- The panel closes a large opening in a cabinet's front from behind and holds a monitor in it.
- Datum: the middle of the screen, seen from the front.
- Opening: 506 wide, from 172 below the datum to 175 above it, in 2 mm steel.
- Studs on the back of the cabinet's front: four M4 with feet of 5.5, at 220 to each side, 182 below and 185 above.
- Monitor: 4.2 kg, with a glass of 424 x 260. Its fixing holes for M4 lie 238 to each side, 110 above and below, and must not show in front.
- Monitor's button: 16 in diameter, 194 right and 141 below; it is pressed from the front.
- Room behind the front: 530 wide, from 216 below to 200 above.
- Indoors; 40 a year.

A flat plate is enough, because the cabinet's front supports it all round. I laser cut it from 2 mm DC01, which carries 4.2 kg and is thick enough for welded studs. The monitor hangs on these, so no screw shows in front.

The plate is 516 x 381. It laps the opening by 5 at the sides, and by 17 above and below, where the cabinet's studs need metal round them. Their four holes are 5.8, so they pass over the 5.5 mm feet and the plate lies flat.

The window is 420 x 256, 2 mm smaller than the glass on every side, which hides its edge. A 17 mm hole lets the 16 mm button through without rubbing. Between this hole and the window 4.5 mm of sheet is left. All openings are cut in one set-up, so window, button hole and the holes for the cabinet's studs line up. The monitor's studs are welded on afterwards, in a jig that locates on the window, so that glass and button line up too.

The part in CadQuery (millimetres):

```python
"""Screen panel, seen from the front.

y counts up from the cabinet's foot, so the middle of the screen lies at (0, 1490).
The front face is z = 0, and the sheet lies behind it.
"""

import cadquery as cq

FACE_T = 2
PANEL_W = 506
SCREEN_ZS = (1318, 1665)
PANEL_LAP, PANEL_STUD_X, PANEL_STUD_OUT, STUD_HOLE = 5, 220, 10, 5.8
SCREEN_W, SCREEN_H, SCREEN_Z = 420, 256, 1490
SCREEN_KEY_AT, SCREEN_KEY_D = (194, 1349), 16


def panel_studs(zs):
    return [
        (x, y)
        for x in (-PANEL_STUD_X, PANEL_STUD_X)
        for y in (zs[0] - PANEL_STUD_OUT, zs[1] + PANEL_STUD_OUT)
    ]


def front_panel(zs):
    height = zs[1] - zs[0] + 2 * (PANEL_STUD_OUT + 7)
    return (
        cq.Workplane("XY")
        .center(0, sum(zs) / 2)
        .rect(PANEL_W + 2 * PANEL_LAP, height)
        .extrude(-FACE_T)
        .cut(
            cq.Workplane("XY")
            .pushPoints(panel_studs(zs))
            .circle(STUD_HOLE / 2)
            .extrude(-FACE_T)
        )
    )


screen = cq.Workplane("XY").center(0, SCREEN_Z).rect(SCREEN_W, SCREEN_H).extrude(-FACE_T)
key = (
    cq.Workplane("XY")
    .pushPoints([SCREEN_KEY_AT])
    .circle((SCREEN_KEY_D + 1) / 2)
    .extrude(-FACE_T)
)

result = front_panel(SCREEN_ZS).cut(screen).cut(key)
```
